A wafer probe station stands on a steel frame. At each lower corner, a brace in plan must keep two rails from folding toward each other.

- The two rails are steel tubes with 3 mm walls and long edges rounded to 5 mm. Both are 80 mm high and at one level.
- Datum: the upright line where their inner faces would meet, at 90 degrees. The middle line of the brace meets each face 176 mm from it.
- A leg fills this corner up to 51 mm along one rail and 16 mm along the other.
- The station weighs 400 kg. When it is dragged, one foot can hold back with 390 N (100 kg at a friction of 0.4). Over half the 906 mm between the middles of the legs this makes 177 N m at the corner. Let the brace carry it alone.
- Indoor laboratory, 18 to 28 °C.
- 480 a year.

The brace has to hold a right-angled corner against 177 N m and join two rails of equal height. A straight piece of rectangular steel tube does this. It is sawn to length, welded to both rails and painted with the frame.

The tube is 80 x 30 mm with a 3 mm wall. At 80 mm it is as high as the rails, so top and bottom lie flush with them. Its wall equals theirs, so both sides of the weld heat alike.

Both ends are mitred at 45 degrees, so the upright walls lie flat on the rail faces. The top and bottom walls end over the rails' rounded edges, where the gap grows from 0.4 mm at the inside of the wall to 5 mm at the outside. The weld must fill this groove. The middle line is 249 mm long (176 x √2), the long side 279 mm and the short side 219 mm. The short side faces the leg.

The brace runs 124 mm from the corner, so it carries 177 / 0.124 = 1430 N. On about 606 mm² that is 2.4 MPa.

The welds close both ends. A 5 mm hole in the middle of the underside lets the heated air out.

The model, in build123d:

```python
"""Brace. Origin: the middle of the tube, 124 mm from the corner datum; x runs along the tube, y toward the leg, z up."""

import math
from build123d import *

rail_wall = 3
rail_corner = 5
rail_vent_d = 5  # lets the air out while a tube is welded shut
brace_section, brace_reach = (30, 80), 176


def prism(corners, axis, span, radius=0, mode=Mode.ADD, at=Location()):
    """An outline in the two other axes, extruded along axis."""
    plane = {"x": Plane.YZ.offset(span[0]), "y": Plane.XZ.offset(-span[1]), "z": Plane.XY.offset(span[0])}[axis]
    plane = Plane(at * plane.location)
    with BuildSketch(plane) as outline:
        Polygon(*corners, align=None)
        if radius:
            fillet(outline.vertices(), radius)
    extrude(outline.sketch, amount=span[1] - span[0], dir=plane.z_dir, mode=mode)


def boss(d, z0, z1, *frames, mode=Mode.ADD):
    """A cylinder along the z axis of each frame."""
    with Locations(*[at * Pos(0, 0, (z0 + z1) / 2) for at in frames or [Location()]]):
        Cylinder(d / 2, abs(z1 - z0), mode=mode)


def bore(d, z0, z1, *frames):
    boss(d, z0, z1, *frames, mode=Mode.SUBTRACT)


def make_rail(section, length, wall=rail_wall):
    with BuildPart() as rail:
        with BuildSketch(Plane.YZ):
            RectangleRounded(*section, rail_corner)
            RectangleRounded(section[0] - 2 * wall, section[1] - 2 * wall, rail_corner - wall, mode=Mode.SUBTRACT)
        extrude(amount=length / 2, both=True)
        bore(rail_vent_d, -section[1], 0)
    return rail.part


half, w = brace_reach / math.sqrt(2), brace_section[0]
with BuildPart() as brace:
    add(make_rail(brace_section, 2 * (half + w)))
    prism([(-half - w, -w), (half + w, -w), (half - w, w), (w - half, w)], "z", (-half, half), mode=Mode.INTERSECT)  # both ends mitred 45 degrees

result = brace.part
```
